Inside a robot's wrist a drive has to turn a right angle and enter a reducer. This is the driven gear, on the reducer's input shaft. Distances run from the point where the two axes cross.

- Mate: a straight bevel of 26 teeth, module 3, 14 mm face width, at 90° and 1:1.
- Input shaft: 28 mm across, ground to 28.01 (k5), from its end at 43 to a shoulder 40 mm wide at 75.5. An 8 × 7 key, 22 long, is centred at 61.
- A shim of 0.1 to 1 mm, normally 0.5, lies on that shoulder and sets the backlash.
- Gear and reducer go in together through an 84 mm bore.
- The reducer's carrier, which is screwed to the wrist and stands still in it, surrounds the shaft with a 48 mm bore from 58 to 77.
- Torque 32 N m, peak 86, at 1,400 rpm, both ways, in grease.
- 3,000 a year.

At 1:1 the gear copies its mate's 26 teeth, on a pitch diameter of 78. Full tips would measure 82 mm and leave barely a millimetre a side in the 84 mm bore. They are turned down to 80, which gives 2 mm.

Behind the teeth a 45 mm hub runs back to 75, where it bears on the shim. It clears the carrier's bore by 1.5 mm a side. It grips 32 mm of shaft. With 0.03 mm of interference, friction alone holds more than twice the 86 N m peak; the key is a reserve. Over the keyway the hub keeps 4.7 mm of wall.

Peak tooth force is 86 / 0.034 = 2,500 N at the middle of the face. That wants hard flanks on a tough core, so 16MnCr5 is carburised.

The blank is turned and broached. The straight teeth, which taper toward the crossing point, are milled before hardening, and the seats are ground after it.

The model, in CadQuery:

```python
"""Large bevel gear."""

import math
import cadquery as cq

# The head of a mitre gear with its apex at the origin. The tips are turned down to `OUTSIDE`, so that the gear passes the bore through which it goes in.
MODULE, TEETH, WIDTH, OUTSIDE, BACK = 3, 26, 14, 80, 45
BORE, HUB, END = 28, 45, 75

PRESSURE_ANGLE, BACKLASH = 20, 0.14
KEY = (8, 7, 4)  # DIN 6885: width, height, depth in the shaft
HUB_UNDER = 0.02  # the bore of a pressed hub under its nominal size


def chamfered(profile):
    """The corners (radius, z) of a turned profile given as (diameter, z) or (diameter, z, chamfer)."""
    points, corners = [cq.Vector(p[0] / 2, p[1]) for p in profile], []
    for k, (given, here) in enumerate(zip(profile, points)):
        sides = (points[k - 1], points[(k + 1) % len(points)])
        corners += [here + (side - here).normalized() * given[2] for side in sides] if len(given) > 2 else [here]
    return [(p.x, p.y) for p in corners]


def bevel_blank():
    """The head's profile, and the hub that goes on from its back round to its bore."""
    pitch, lean = MODULE * TEETH / 2, MODULE / math.sqrt(2)
    toe = 1 - WIDTH / (pitch * math.sqrt(2))
    root, crest = ((2 * toe * (pitch + height * lean), toe * (pitch - height * lean)) for height in (-1.5, 1))
    bore = BORE - HUB_UNDER
    return [
        root,
        (*crest, 0.3),
        (OUTSIDE, OUTSIDE * crest[1] / crest[0]),
        (OUTSIDE, 2 * pitch - OUTSIDE / 2),
        (4 * pitch - 2 * BACK, BACK),
        (HUB, BACK),
        (HUB, END, 0.5),
        (bore, END, 0.5),
        (bore, root[1], 0.5),
    ]


def flank(module, teeth, count=3, backlash=BACKLASH):
    """Points (radius, angle from the middle of the gap) up one involute flank."""
    pitch, alpha = module * teeth / 2, math.radians(PRESSURE_ANGLE)
    base = pitch * math.cos(alpha)
    involute = lambda radius: math.tan(math.acos(base / radius)) - math.acos(base / radius)
    low, high = max(base, pitch - 1.25 * module), pitch + 1.1 * module
    return [
        (r, (math.pi * module / 2 + backlash) / (2 * pitch) - involute(pitch) + involute(r))
        for r in (low + (high - low) * k / (count - 1) for k in range(count))
    ]


def tooth_gap(module, teeth, plane, size=1):
    points = flank(module, teeth)
    side = [(size * r * math.cos(a), size * r * math.sin(a)) for r, a in points]
    other = [(x, -y) for x, y in side]
    deeper = module * (teeth / 2 - 1.25) / points[0][0]
    return (
        cq.Workplane(plane)
        .moveTo(*side[0])
        .threePointArc(side[1], side[2])
        .lineTo(side[2][0] + module, 0)
        .lineTo(*other[2])
        .threePointArc(other[1], other[0])
        .lineTo(other[0][0] * deeper, other[0][1] * deeper)
        .lineTo(side[0][0] * deeper, side[0][1] * deeper)
        .close()
        .val()
    )


def back_cone(size):
    return cq.Plane(origin=(0, 0, size * MODULE * TEETH), xDir=(1, 0, -1), normal=(1, 0, 1))


gear = cq.Workplane("XZ").polyline(chamfered(bevel_blank())).close().revolve(360, (0, 0), (0, 1))

# Straight teeth: the gap of the equivalent spur gear on the back cone, tapering to the apex.
gap = cq.Solid.makeLoft([tooth_gap(MODULE, TEETH * math.sqrt(2), back_cone(size), size) for size in (0.6, 1.05)], True)
for k in range(TEETH):
    gear = gear.cut(cq.Workplane(obj=gap).rotate((0, 0, 0), (0, 0, 1), (k + 0.5) * 360 / TEETH))

keyway_top = BORE / 2 + KEY[1] - KEY[2] + 0.3
keyway = cq.Workplane("XY").box(keyway_top, KEY[0], 600, centered=(False, True, True))

result = gear.cut(keyway)
```
